- The link between shoulder and elbow of a robot arm; 400 a year.
- Datum: the shoulder spigot's collar, 121 mm across. The spigot is 107.85 mm across and 40 mm long, with ten radial M6 threads 10 mm up, the first at 18°. A 3 mm pin stands 6 mm proud at 0°, 57.25 mm from the axis.
- A rubber ring covers the lowest 22 mm; nothing may stand out under it.
- The elbow housing's face lies at 536 mm: 64 mm register, 3 mm deep; fourteen M5 threads on a 76 mm circle; one 5 mm dowel at 0°. Leads and plugs pass its 42 mm opening.
- Accessories need two rows of three M3 threads, 15 mm apart, at 125 and 385 mm, on the 270° side.
- The forearm swings past: stay within 75 mm of the axis.
- Bending up to 460 N m. Light and stiff, smooth outside, IP54.

A long hollow link with an inward flange at one end suits a sand casting over one core. A drawn tube would need a separate flange and one more joint. I use A356 with 5 mm walls and machine both ends.

The body tapers from 122 to 106 mm, then widens to 115 mm at the elbow. If all 460 N m reached the waist, the stress would be 12 MPa, so the size serves stiffness.

The foot is a 108 mm socket, 41 mm deep, bonded over the spigot. Ten countersunk holes take M6 screws whose heads lie flush under the rubber ring.

At the elbow a 10 mm plate takes the M5 screws from inside, which keeps the outside smooth. The core leaves a 52 mm way for the leads. The arm's own register ends 0.3 mm short of the housing's floor, so that the face round it bears.

The M3 threads sit in pads 1.2 mm proud. A 2 mm boss inside leaves 3.25 mm under each drill tip, so the holes stay blind if the core shifts.

The model, in FreeCAD:

```python
"""Upper arm. Its z runs from the shoulder joint's axis to the elbow; the spigot's collar, the brief's datum, lies at z = 96."""

import math

import FreeCAD as App
import Part
from FreeCAD import Vector

UPPER_ARM = 700
PLAY = 0.15  # off a register that goes into a milled casting
RELIEF = 0.3  # under the end of a spigot whose flange bears
LEAD_IN = 0.5
EDGE = 0.3
POINT = 140  # drill point
PITCH = {2: 0.4, 2.5: 0.45, 3: 0.5, 4: 0.7, 5: 0.8, 6: 1.0, 8: 1.25}
CLEAR = {2: 2.4, 2.5: 2.9, 3: 3.4, 4: 4.5, 5: 5.5, 6: 6.6, 8: 9}
HEAD = {2: 3.8, 2.5: 4.5, 3: 5.5, 4: 7, 5: 8.5, 6: 10, 8: 13}  # ISO 4762
SUNK = 2.24  # ISO 10642 head over thread
STOCK = 2  # on cast faces that are machined
CORNER = 3  # cast inside corners

SHOULDER_SCREW = 5  # joint faces and circular spline
ELBOW_BRANCH = 68  # from the barrel's axis to the branch's face
ELBOW_BRANCH_D = 115
ARM_TOP = UPPER_ARM - ELBOW_BRANCH
ARM_FOOT = 96
ARM_COLLAR = 121
ARM_SPIGOT = (108, 90, 40)  # bonded into the arm: outside, bore, length
ARM_SIDE_SCREWS, ARM_SIDE_Z = (6, 16, 10), 106  # countersunk, under the grey ring: thread, length, count; their height
ARM_PIN = (3, 12)  # clocks the arm on the spigot
ARM_ROWS = ((122, 110), (106, 556), (ELBOW_BRANCH_D, ARM_TOP))  # diameter, height
ARM_WALL = 5
ARM_FACE = (64, 3, 76, 14, 20)  # register, its depth, screw circle, screws, screw length; driven from inside with a long holding bit
ARM_PLATE, ARM_OPENING = 10, 52
PADS = ((221, 62), (481, 80))  # middle, length
PAD_WIDTH, PAD_HEIGHT, PAD_HOLE_PITCH = 18, 1.2, 15
PAD_BOSS = (40, 10, 2)  # cast inside the wall, behind each pad's threads: length, width, height


def around(d, angles):
    return [(d / 2 * math.cos(math.radians(a)), d / 2 * math.sin(math.radians(a))) for a in angles]


def evenly(count):
    """Angles of a screw circle that leaves 0 free for a dowel."""
    return [(k + 0.5) * 360 / count for k in range(count)]


def turned(corners, rounded=None, radius=CORNER):
    """Revolves a half section, from corners given as diameter and z; the corner numbered in rounded gets a radius."""
    points = [Vector(d / 2, 0, z) for d, z in corners]
    edges, last = [], points[-1]
    for k, p in enumerate(points):
        if k == rounded:
            back = (points[k - 1] - p).normalize()
            ahead = (points[k + 1] - p).normalize()
            half = back.getAngle(ahead) / 2
            start = p + back * (radius / math.tan(half))
            end = p + ahead * (radius / math.tan(half))
            middle = p + (back + ahead).normalize() * (radius / math.sin(half) - radius)
            edges += [Part.makeLine(last, start), Part.Arc(start, middle, end).toShape()]
            last = end
        else:
            edges.append(Part.makeLine(last, p))
            last = p
    face = Part.Face(Part.Wire(edges))
    return face.revolve(Vector(0, 0, 0), Vector(0, 0, 1), 360)


def rounded_rectangle(length, width, radius, z):
    x, y = length / 2, width / 2
    a, b = x - radius, y - radius
    up = Vector(0, 0, 1)
    return Part.Wire([
        Part.makeLine(Vector(x, -b, z), Vector(x, b, z)),
        Part.makeCircle(radius, Vector(a, b, z), up, 0, 90),
        Part.makeLine(Vector(a, y, z), Vector(-a, y, z)),
        Part.makeCircle(radius, Vector(-a, b, z), up, 90, 180),
        Part.makeLine(Vector(-x, b, z), Vector(-x, -b, z)),
        Part.makeCircle(radius, Vector(-a, -b, z), up, 180, 270),
        Part.makeLine(Vector(-a, -y, z), Vector(a, -y, z)),
        Part.makeCircle(radius, Vector(a, -b, z), up, 270, 360),
    ])


def tapered(length, width, radius, height, taper):
    """A rounded block that narrows upward by the taper."""
    inset = height * math.tan(math.radians(taper))
    foot = rounded_rectangle(length, width, radius, 0)
    head = rounded_rectangle(length - 2 * inset, width - 2 * inset, radius - inset, height)
    return Part.makeLoft([foot, head], True, True)


def shift(x, y, z):
    return App.Placement(Vector(x, y, z), App.Rotation())


def top(z):
    return shift(0, 0, z)


def under(z):
    """A face that looks down; its x is the piece's."""
    return App.Placement(Vector(0, 0, z), App.Rotation(Vector(1, 0, 0), 180))


def side(angle, radius, z):
    """A face that looks outward from an upright axis; its x is the piece's z."""
    way = Vector(*around(2, [angle])[0], 0)
    up = Vector(0, 0, 1)
    return App.Placement(way * radius + Vector(0, 0, z), App.Rotation(up, way.cross(up), way, "ZXY"))


def holes(on, at, d, depth, kind="drill", sink=0):
    """Tools for like holes in one face: drilled, tapped or reamed."""
    bit, drilled = d, depth
    if kind == "tap":
        bit, drilled = d - PITCH[d], depth + 2 * PITCH[d]
    elif kind == "ream":
        bit, drilled = d - 0.2, depth + 1  # the drill goes beyond the reamer
    tip = drilled + bit / 2 / math.tan(math.radians(POINT / 2))
    mouth = [(sink, 1), (sink, 0), (d, (d - sink) / 2)] if sink else [(d, 0)]
    floor = [(bit, -depth), (bit, -drilled)] if drilled > depth else []
    tool = turned([(0, mouth[0][1]), *mouth, (d, -depth), *floor, (0, -tip)])
    return [tool.transformed((on * shift(x, y, 0)).toMatrix()) for x, y in at]


def arm_radius(z):
    (d0, z0), (d1, z1), _ = ARM_ROWS
    return (d0 + (d1 - d0) * (z - z0) / (z1 - z0)) / 2


ARM_TAPER = math.degrees(math.atan(arm_radius(0) - arm_radius(1)))
ARM_SEAT = ARM_TOP - ARM_PLATE
ARM_TIP = ARM_TOP + ARM_FACE[1] - RELIEF  # the arm bears on the face round its spigot, under the screws
ARM_SOCKET_END = ARM_FOOT + ARM_SPIGOT[2] + 1
ARM_PIN_SPOT = [((ARM_SPIGOT[0] + ARM_COLLAR) / 4, 0)]
ARM_SIDE_FACES = [side(a, arm_radius(ARM_SIDE_Z), ARM_SIDE_Z) for a in evenly(ARM_SIDE_SCREWS[2])]


def pad_plane(z):
    """On the side of the upper arm that faces the work."""
    tilt = App.Placement(Vector(0, 0, 0), App.Rotation(Vector(0, 1, 0), ARM_TAPER))
    return side(270, arm_radius(z) + PAD_HEIGHT, z) * tilt


def upper_arm_skin():
    """From the spigot's collar to the elbow's seam."""
    skin = turned([(0, ARM_FOOT), (2 * arm_radius(ARM_FOOT), ARM_FOOT), *ARM_ROWS[1:], (0, ARM_TOP)], 2, 400)
    pads = []
    for z, length in PADS:
        pad = tapered(length + 2, PAD_WIDTH + 2, 5, 4, 14)
        pads.append(pad.transformed((pad_plane(z) * shift(0, 0, -4)).toMatrix()))
    return skin.fuse(pads).removeSplitter()


def upper_arm_room(prints=STOCK + 4):
    # As cast
    _, (d1, z1), (d2, _) = ARM_ROWS
    mouth, z0, z2 = ARM_SPIGOT[0] - 2 * STOCK, ARM_SOCKET_END, ARM_SEAT - 1.8
    rows = [
        (0, ARM_FOOT - prints),
        (mouth, ARM_FOOT - prints),
        (mouth, z0),
        (2 * (arm_radius(z0 + 20) - ARM_WALL), z0 + 20),
        (d1 - 2 * ARM_WALL, z1),
        (d2 - 2 * ARM_WALL - 1.5, z2),
    ]
    room = turned([*rows, (ARM_OPENING, z2), (ARM_OPENING, ARM_TOP + prints), (0, ARM_TOP + prints)], 5)
    for z, _ in PADS:
        boss = tapered(*PAD_BOSS[:2], 4, ARM_WALL, -60)
        place = pad_plane(z) * shift(0, 0, -PAD_HEIGHT - ARM_WALL - PAD_BOSS[2])
        room = room.cut(boss.transformed(place.toMatrix()))
    return room


ARM_SCREW_ROOM = ARM_FACE[2] + HEAD[SHOULDER_SCREW] + 1.5


def upper_arm_holes():
    screw, wall = ARM_SIDE_SCREWS[0], math.ceil(arm_radius(ARM_SIDE_Z) - ARM_SPIGOT[0] / 2)
    # dowel hole in the foot
    tools = holes(under(ARM_FOOT), ARM_PIN_SPOT, ARM_PIN[0], ARM_PIN[1] / 2 + 1, "ream")
    # side screw holes
    for face in ARM_SIDE_FACES:
        tools += holes(face, [(0, 0)], CLEAR[screw], wall, sink=round(SUNK * screw + 2 * EDGE, 2))
    # flange screw holes and dowel hole
    tools += holes(top(ARM_TOP), around(ARM_FACE[2], evenly(ARM_FACE[3])), CLEAR[SHOULDER_SCREW], ARM_PLATE + 0.5)
    tools += holes(top(ARM_TOP), around(ARM_FACE[2], [0]), SHOULDER_SCREW, ARM_PLATE + 1, "ream")
    # pad threads
    for z, _ in PADS:
        tools += holes(pad_plane(z), [(k * PAD_HOLE_PITCH, 0) for k in (-1, 0, 1)], 3, 3.5, "tap")
    return tools


spigot = ARM_FACE[0] - PLAY
arm = upper_arm_skin()
arm = arm.fuse(turned([
    (0, ARM_TOP),
    (spigot, ARM_TOP),
    (spigot, ARM_TIP - LEAD_IN),
    (spigot - 2 * LEAD_IN, ARM_TIP),
    (0, ARM_TIP),
])).removeSplitter()
arm = arm.cut(upper_arm_room())
socket = ARM_SPIGOT[0]
arm = arm.cut(turned([
    (0, ARM_FOOT - 3),
    (socket + 2 * LEAD_IN, ARM_FOOT - 3),
    (socket + 2 * LEAD_IN, ARM_FOOT),
    (socket, ARM_FOOT + LEAD_IN),
    (socket, ARM_SOCKET_END),
    (0, ARM_SOCKET_END),
]))
arm = arm.cut(Part.makeCylinder(ARM_SCREW_ROOM / 2, 6, Vector(0, 0, ARM_SEAT - 6)))
arm = arm.cut(upper_arm_holes())

result = arm.removeSplitter()
Part.show(result)
```
